Four arms of a small quadcopter meet under this plate, which closes the frame and gives the autopilot a flat seat. From the craft's axis, each arm lies on a diagonal and offers M2.5 threaded seats 37 mm out, 8 mm either side, and 55 mm out, 10.5 mm either side; its root post is 30 mm wide and ends 63 mm out. Full thrust loads the plate with 37 N in its plane at each arm. A support for sensors stands on it over the outer seats. The autopilot, 50 mm wide and 81.5 mm long, sits centrally on top on four foam pads 4 mm thick, and leads with small plugs must come up close beside its long sides. The craft flies indoors, and 20 plates are needed a year.

The load is almost all in the plane, so a flat plate is enough: 1.6 mm glass laminate, routed to outline. At 20 a year a routed sheet needs nothing but a drawing.

Sixteen 2.7 mm holes take the M2.5 screws. Four of the inner heads lie under the autopilot, and its pads lift it clear of them. Each corner is 31 mm wide and ends 63 mm out, so it covers the post. Between the corners the edge curves in to 51 mm from the centre, which saves mass where no arm pulls.

The leads rise through slots of 28 x 7 mm centred 41 mm out. These begin 37.5 mm from the centre, clear of the autopilot's side at 25 mm, and leave 6.5 mm of plate outside them. The same slot is repeated on all four sides, so the plate fits any way round.

Each diagonal also has an 18 x 10 mm slot over the arm root, ending 6 mm short of the corner's edge.

CAD program (CadQuery, mm):

```python
"""Top plate."""

import math
import cadquery as cq

CLEAR_M25 = 2.7
ARM_ANGLES = (225, 45, 315, 135)  # rotors 1 to 4 of the X layout; the nose points to -y
POST_OUT = 63
ROOT_OVAL_R = 46
OUTER_SCREW, INNER_SCREW = (55, 10.5), (37, 8)
PLATE_T = 1.6
PLATE_CORNER_W = 31
TOP_PLATE_WAIST = 51
TOP_SLOT_AT, TOP_SLOT = 41, (28, 7)


def polar(r, angle):
    return r * math.cos(math.radians(angle)), r * math.sin(math.radians(angle))


def turned(x, y, angle):
    c, s = polar(1, angle)
    return x * c - y * s, x * s + y * c


def pair(x, y):
    return [(x, y), (x, -y)]


def frame_holes(screw):
    return [turned(x, y, angle) for angle in ARM_ANGLES for x, y in pair(*screw)]


angles = sorted(ARM_ANGLES)
outline = cq.Workplane("XY").moveTo(*turned(POST_OUT, -PLATE_CORNER_W / 2, angles[0]))
for angle in angles:
    outline = outline.lineTo(*turned(POST_OUT, PLATE_CORNER_W / 2, angle)).threePointArc(
        polar(TOP_PLATE_WAIST, angle + 45),
        turned(POST_OUT, -PLATE_CORNER_W / 2, angle + 90),
    )

plate = (
    outline.close()
    .extrude(PLATE_T)
    .edges("|Z")
    .fillet(3)
    .faces(">Z")
    .workplane(origin=(0, 0, 0))
    .polarArray(TOP_SLOT_AT, 0, 360, 4)
    .slot2D(*TOP_SLOT, angle=90)
    .cutThruAll()
    .polarArray(ROOT_OVAL_R + 2, 45, 360, 4)
    .slot2D(18, 10)
    .cutThruAll()
    .pushPoints(frame_holes(OUTER_SCREW) + frame_holes(INNER_SCREW))
    .hole(CLEAR_M25)
)

result = plate
```
